A flat link is wanted between a servo's plastic horn and the bracket that it swings. The horn's 6.9 mm hub passes through the link; its arms lie on top and are held from below by two 1.4 x 3 mm thread-forming screws. A double horn takes them 6.8 mm either side of the axis, a single horn at 6.8 and 12.8 mm on one side. The bracket's leg, 1.0 mm thick and 16.4 mm wide, lies underneath and is joined 12 mm out from the axis by two 3 mm push rivets 8 mm apart, whose grip is 2.1 to 3 mm. The leg forks round the hub and has 3.2 mm holes for the screws' heads, 6.8 and 12.8 mm out from the axis. The horn's arms are 2 mm thick and the screws must not come through. Stall torque is 0.216 N m, reversing, so play matters. 20,000 a year.

The rivets' grip sets the thickness: with the bracket's 1.0 mm a 1.0 plate would make 2.0 and stay loose, so it is 1.2. The screws then enter the 2 mm arms by 1.8.

With a double horn each screw carries 216 / 13.6 = 16 N, about 10 MPa on the hole's edge; with a single horn, whose screws are 6 mm apart, it is 216 / 6 = 36 N and about 21 MPa. 5052 aluminium takes either easily. The plate is pierced at one station and blanked at the next, with no bends. That sets its outline: at 16.4 x 24.2, as wide as the leg, three of the screw holes at 6.8 would lie only 0.68 from the edge, about half the sheet's thickness, and blanking would bulge the edge and distort them. The plate is 0.6 larger at both sides and at the end away from the rivets, 17.6 x 24.8, which leaves 1.28.

Holes are close where torque passes: 1.45 for the screws, which allows about 0.4 degrees in all with a double horn and about 1 degree with a single horn, and 3.0 for the rivets, which fill them. The opening is 7.4, loose on the hub, so that the screws alone locate the horn. Of the four screw holes at 6.8, the double horn uses the two in line with the leg; a fifth at 12.8 serves the single horn. The plate has 4 mm corners and stands 0.6 past the leg at each side, where it meets nothing.

The part in FreeCAD (millimetres):

```python
"""Horn plate."""

import FreeCAD as App
import Part
from FreeCAD import Vector

HORN_HOLES = [4.8 + 2.0 * k for k in range(6)]
GRID = 8.0
# The outline leaves 1.28 outside the screw holes, more than the sheet's thickness, so that blanking doesn't distort them
PLATE_W, PLATE_L, PLATE_CORNER, PLATE_EYE, PLATE_HOLE, RIVET_ROW = 17.6, 24.8, 4.0, 7.4, 1.45, 12.0
PLATE_T = 1.2  # with the bracket's leg it makes 2.2, within the push rivets' grip of 2.1 to 3
DRIVE_HOLE = 3.0  # the two rivets that drive the bracket fill their holes
PLATE_SCREWS = (HORN_HOLES[1], HORN_HOLES[4])  # the double horn takes the first on both arms, the single horn both on one
RIVET_PAIR = [(i * GRID, RIVET_ROW, DRIVE_HOLE) for i in (-0.5, 0.5)]
PLATE_HOLES = [(0, 0, PLATE_EYE), *RIVET_PAIR, (0, PLATE_SCREWS[1], PLATE_HOLE),
               *[(i * PLATE_SCREWS[0], j * PLATE_SCREWS[0], PLATE_HOLE) for i, j in ((1, 0), (0, 1), (-1, 0), (0, -1))]]


def punched(holes):
    return [Part.makeCylinder(d / 2, PLATE_T + 2, Vector(x, y, -1)) for x, y, d in holes]


plate = Part.makeBox(PLATE_W, PLATE_L, PLATE_T, Vector(-PLATE_W / 2, -PLATE_W / 2, 0))
plate = plate.makeFillet(PLATE_CORNER, [e for e in plate.Edges if e.BoundBox.ZLength > PLATE_T / 2])
plate = plate.cut(punched(PLATE_HOLES))

result = plate
Part.show(result)
```
